This shelf carries the compressor (6.5 kg) and a hot water tank (about 2.5 kg full) across a steel cabinet. Datum: cabinet middle x = 0, front face of the side panels y = 0, shelf top z = 0.

The side panels' inner faces are at x = ±161.7. Their flanges' inner faces are at y = 0.8 and 265.2, before up to 0.15 mm of powder. Each flange has 4 mm holes for 3.5 mm tapping screws at x = ±140, z = -12. A strut is screwed to the front at x = 20, z = -12.

Compressor mounts have M6 studs at x = 27 and 97, y = 35 and 205. The tank's stand takes 3.5 mm screws from below at x = -124 and -40, y = 110, with a 10 mm drain tube midway. Grommets for 20 mm holes sit at (144, 122) and (-93.6, 238), an M4 earth screw at (-40, 205). Dry indoor air; 20,000 a year.

The load is about 90 N; I allow 100 N on the 280 mm span between the screws. I make a shallow inverted tray from 1 mm galvanised steel: blanked and pierced flat, then folded down 22 mm on all four sides. If the front and rear flanges alone share the load at mid-span, each sees 50 × 280 / 4 = 3,500 Nmm on 81 mm³, or 43 MPa, which is low for this steel.

The tray is 264.25 mm deep, so it leaves 0.15 mm for the powder. The front and rear flanges stop at x = ±148, nearly 14 mm short of the side panels, because a side panel's flange is stiff near its own bend, and only further out can it spring to take up the folds' tolerance. That also opens the corners, so the folds don't collide.

Flange holes are 2.6 mm, for the tapping screws to cut their own thread. The stud holes are 6.6 mm and the stand's are 4 mm. The drain tube gets a 20 mm hole.

CAD program (FreeCAD, mm):

```python
"""Lower shelf. Here z is the height above the floor: the shelf's top, z = 0 in the brief, is at z = 500."""

import FreeCAD as App
import Part
from FreeCAD import Vector

HANDS = (-1, 1)
BEND, SHEET, SIDE_T = 1, 1, 0.8  # inner bend radius and sheet thicknesses
CLEAR = 4
SHEET_PILOT = 2.6
WIDTH = 325
DEPTH = 266
HALF = WIDTH / 2
SHELF_FLANGE = 22
COAT_ROOM, SHELF_LIP = 0.15, 148  # the shelves leave room for the sides' powder, and their front and rear flanges end where the sides' can spring
LOWER_Z = 500
SHELF_SCREW_X = 140
SHELF_SCREW_DROP = 12
STRUT_X = 20
GROMMET_HOLE = 20
EARTH_HOLE = 4.5
SHELF_EARTH = (-40, 205)
TANK_Y = 122
TANK_D = 180
TANK_T = 0.6
TANK_R = TANK_D / 2 + TANK_T
HOT_X = -82
HOT_Y = 110
STAND_SCREW_X = 42
SUPPLY_X = 144
PUMP_X = 62
PUMP_Y = 120
PUMP_FEET = (70, 170)
MOUNTS = [(PUMP_X + a * PUMP_FEET[0] / 2, PUMP_Y + b * PUMP_FEET[1] / 2) for a in HANDS for b in HANDS]
COPPER = (6, 0.6)
COIL_R = TANK_R + COPPER[0] / 2
LINE_Y = 238
LOWER_PASSES = [(SUPPLY_X, TANK_Y), (-COIL_R, LINE_Y)]

z = LOWER_Z

x, y0, y1, turn = HALF - 2, SIDE_T, DEPTH - SIDE_T - COAT_ROOM, BEND + SHEET
low = z - SHELF_FLANGE
middle = Vector(0, (y0 + y1) / 2, low)


def rounded_block(width, length, height, radius):
    """Block centred on the z axis, with its two long top edges, along y, rounded."""
    block = Part.makeBox(width, length, height, Vector(-width / 2, -length / 2, 0))
    edges = [
        e for e in block.Edges
        if e.CenterOfMass.z > height - 0.01 and abs(e.CenterOfMass.x) > 0.01
    ]
    return block.makeFillet(radius, edges)


def channel(width, length):
    """Sheet along y with a flange bent down at each side."""
    outer = rounded_block(width, length, SHELF_FLANGE, turn)
    inner = rounded_block(width - 2 * SHEET, length, SHELF_FLANGE - SHEET, BEND)
    return outer.cut(inner)


# top with the side flanges
sides = channel(2 * x, y1 - y0 - 2 * turn)
sides.translate(middle)

# top with the front and rear flanges
ends = channel(y1 - y0, 2 * SHELF_LIP)
ends.rotate(Vector(0, 0, 0), Vector(0, 0, 1), 90)
ends.translate(middle)

shelf = sides.fuse(ends).removeSplitter()

# screw holes in the front and rear flanges, and the strut's in the front one
screw_z = z - SHELF_SCREW_DROP
holes = [
    Part.makeCylinder(SHEET_PILOT / 2, y1 - y0, Vector(hand * SHELF_SCREW_X, y0, screw_z), Vector(0, 1, 0))
    for hand in HANDS
]
holes.append(Part.makeCylinder(SHEET_PILOT / 2, 5, Vector(STRUT_X, y0, screw_z), Vector(0, 1, 0)))

# holes in the top
for points, diameter in (
    ([SHELF_EARTH], EARTH_HOLE),
    ([*LOWER_PASSES, (HOT_X, HOT_Y)], GROMMET_HOLE),
    (MOUNTS, 6.6),
    ([(HOT_X + hand * STAND_SCREW_X, HOT_Y) for hand in HANDS], CLEAR),
):
    for px, py in points:
        holes.append(Part.makeCylinder(diameter / 2, SHELF_FLANGE, Vector(px, py, low)))

shelf = shelf.cut(holes)

result = shelf
Part.show(result)
```
